Thin fork cheeks in the fingers of a robot gripper need a bearing for ground pins of 4.97 mm that swing slowly under 175 N in each cheek. The cheeks are 2.5 to 3.4 mm thick and bored 6.5 mm; a retaining clip turns 0.1 mm off the outer face, and a link swings 0.1 mm off the inner face. One more sits in a 6.5 mm bore, 3 mm deep, where it only catches a 4.8 mm shaft if that bends. Each gripper takes 19, so 7,600 are needed a year, to last a million grips in dry air.

The gaps on both sides of a cheek are only 0.1 mm, so there is no room for a flange. This is a plain ring, pressed in flush with the outer face.

Its length is 2.5 mm, set by the thinnest cheek, so one bush fits every place and stands proud of none. The load gives 175/(5 × 2.5) = 14 MPa, which suits phosphor bronze at slow swings. A sintered bush would hold oil, but its porous wall is weaker at this thickness. Solid bronze holds none, so the pins must go in with grease.

The outside is 6.53 mm, a press of 0.03 mm in the bore, with a 0.3 mm chamfer on the leading end. The inside is 5 mm, 0.03 mm over the pin. Pressing closes it by about 0.015 mm, half of that play, so the bushes in the cheeks are reamed back to 5 mm in place. At 7,600 a year it comes off a bar lathe complete. The 4.8 mm shaft still runs 0.18 mm clear in its bush as pressed, so that place needs no reaming and no special piece.

The part in CadQuery (millimetres):

```python
"""Cheek bush."""

import cadquery as cq

LEAD_IN = 0.3
PIN_D = 5
PRESS = 0.03
BUSH_D = 6.5
CHEEK_BUSH_L = 2.5


result = (
    cq.Workplane("XY")
    .circle((BUSH_D + PRESS) / 2)
    .extrude(CHEEK_BUSH_L)
    .faces(">Z")
    .edges()
    .chamfer(LEAD_IN)
    .faces(">Z")
    .workplane(origin=(0, 0, 0))
    .hole(PIN_D)
)
```
